- Leads spilt photoresist, acetone and isopropanol, and their vapour, from a drip well down through a spin coater's electrics bay and out under the case. Nothing may leak inside.
- Heights are from the chassis's upper face; all holes share one vertical axis.
- Chassis: 6 mm thick, threaded M16 x 1 right through. The pipe goes in from above.
- Well: underside at +106.5 mm, with a drain hole of 8 mm. It comes down after the pipe is in, together with the hood, and must seal without being fastened to the pipe.
- Between them lies a foam ring, 20 mm outside and 10 inside, 8 mm thick when free and 5.5 mm when squeezed.
- Case floor: underside at -7.5 mm, with a hole of 14.5 mm. Bench at -16.5 mm; drops must fall clear of the floor.
- A motor plate's edge stands 18 mm from the axis.
- 300 pipes a year.

The well arrives from above with the hood, so the pipe stands on the chassis and meets it with a flat end under the foam. Its body is 101 mm high: 106.5 less the 5.5 mm of squeezed foam. The shoulder on the chassis sets that height.

The body is 20 mm across and the bore 10 mm, which gives the foam a seat 5 mm wide. The bore is 2 mm larger than the well's hole, so an offset of up to 1 mm leaves no ledge in the way of the liquid.

Below the shoulder, a 1.5 mm relief lets the M16 x 1 thread screw fully home. The 13 mm spout passes through the chassis thread and clears the floor's hole by 0.75 mm. It ends 4 mm under the case, so drops fall to the bench and do not creep along the floor.

Aluminium withstands the solvents. The pipe is turned from 20 x 10 mm tube, which already has the bore.

CAD program (CadQuery, mm):

```python
"""Drain pipe. Origin: the middle of the shoulder that stands on the chassis. It leads spills and vapour from the well out under the base."""

import cadquery as cq

FOOT_H = 9
DECK_Z = 187.5
STEEL_T = 1.5  # thickness of the case floor, on which the chassis lies
FLOOR_Z = FOOT_H + STEEL_T
LEAD_IN = 0.5
CHASSIS_T = 6
CHASSIS_Z = FLOOR_Z + CHASSIS_T
WELL_DEPTH = 63
WELL_T = 1.5
WELL_Z = DECK_Z - WELL_DEPTH
DRAIN_GASKET_SET = 5.5
PIPE_D, PIPE_BORE, PIPE_H = 20, 10, WELL_Z - WELL_T - DRAIN_GASKET_SET - CHASSIS_Z
PIPE_THREAD, PIPE_PITCH, PIPE_RELIEF_W = 16, 1, 1.5  # M16 x 1 in the chassis
PIPE_RELIEF_D = PIPE_THREAD - 1.5 * PIPE_PITCH
SPOUT_D = 13
SPOUT_TO = 11.5

bore, spout, relief, crest, body = PIPE_BORE / 2, SPOUT_D / 2, PIPE_RELIEF_D / 2, PIPE_THREAD / 2, PIPE_D / 2
pipe = (
    cq.Workplane("XZ")
    .polyline([
        (bore, -SPOUT_TO),
        (spout - LEAD_IN, -SPOUT_TO), (spout, -SPOUT_TO + LEAD_IN),
        (spout, -CHASSIS_T),
        (crest - LEAD_IN, -CHASSIS_T), (crest, -CHASSIS_T + LEAD_IN),
        (crest, -PIPE_RELIEF_W), (relief, -PIPE_RELIEF_W),
        (relief, 0), (body, 0),
        (body, PIPE_H), (bore, PIPE_H),
    ])
    .close()
    .revolve(360, (0, 0, 0), (0, 1, 0))
)

result = pipe
```
